- A drone's landing leg is a 28 x 2 mm aluminium tube. A cross brace butts against its inner side and is drawn up by an M6 button-head bolt through the leg.
- This piece must carry the bolt's pull past the hollow of the leg, so that the tube isn't squeezed flat.
- Datum: the leg's centre, on the bolt's axis, outward positive. The leg leans 8.75 degrees from square to the bolt.
- The leg's outer wall has a 10.3 mm hole; its inner wall has a 6.6 mm hole.
- The bolt's head is 10.5 mm across and goes in from outside.
- Pull: up to 920 N, from a 2 g landing astride a ridge, which forces the feet apart.
- Mud, water, fertiliser. 600 a year.

If the bolt's head bore on the outer wall, tightening would flatten the tube. A plain sleeve goes in through the outer hole instead, stands on the inner wall and takes the head on its outer end.

Its outside is 10 mm, to pass the 10.3 mm hole, and its bore is 6.6 mm, to clear the bolt. That leaves 44 mm². Tightening loads it more than the landing does: at 5 N m an M6 bolt pulls about 5 / (0.2 × 0.006) = 4,200 N. Even with the 920 N on top, that is 5,120 / 44 = 116 MPa. 6061-T6 yields at 240 MPa or more, so it is strong enough, and it is the same kind of metal as the leg.

The length follows from the leaning tube. The sleeve comes to rest 10.9 mm inward of the leg's centre, and the outer wall reaches 15.0 mm outward at the hole's high side. The sum is 25.9 mm, so at 26 mm the head would clear the wall by only 0.1 mm. That is too little: the sleeve's square end touches the curved inner wall at just two points, which sink in as the bolt is tightened, and the head could then land on the outer wall and squeeze the tube. By 0.7 mm deep the two points have spread to 25 mm², which carries 25 × 240 = 6,000 N, more than the 5,120 N. So the sleeve is 27 mm long, which leaves 1.1 mm. The piece is turned and parted from bar, then tumbled to remove burrs.

The part in CadQuery (millimetres):

```python
"""Leg spacer. Its inner end is at z = 0, 10.9 mm inward of the leg's centre, and z runs outward along the bolt."""

import cadquery as cq

CLEAR = {3: 3.4, 4: 4.5, 5: 5.5, 6: 6.6}  # ISO 273 clearance holes
LEG_SPACER = (10, CLEAR[6], 27)  # long enough to keep the bolt's head off the leg as the inner end beds in


def make_ring(outside, bore, length):
    return cq.Workplane("XY").circle(outside / 2).circle(bore / 2).extrude(length)


result = make_ring(*LEG_SPACER)
```
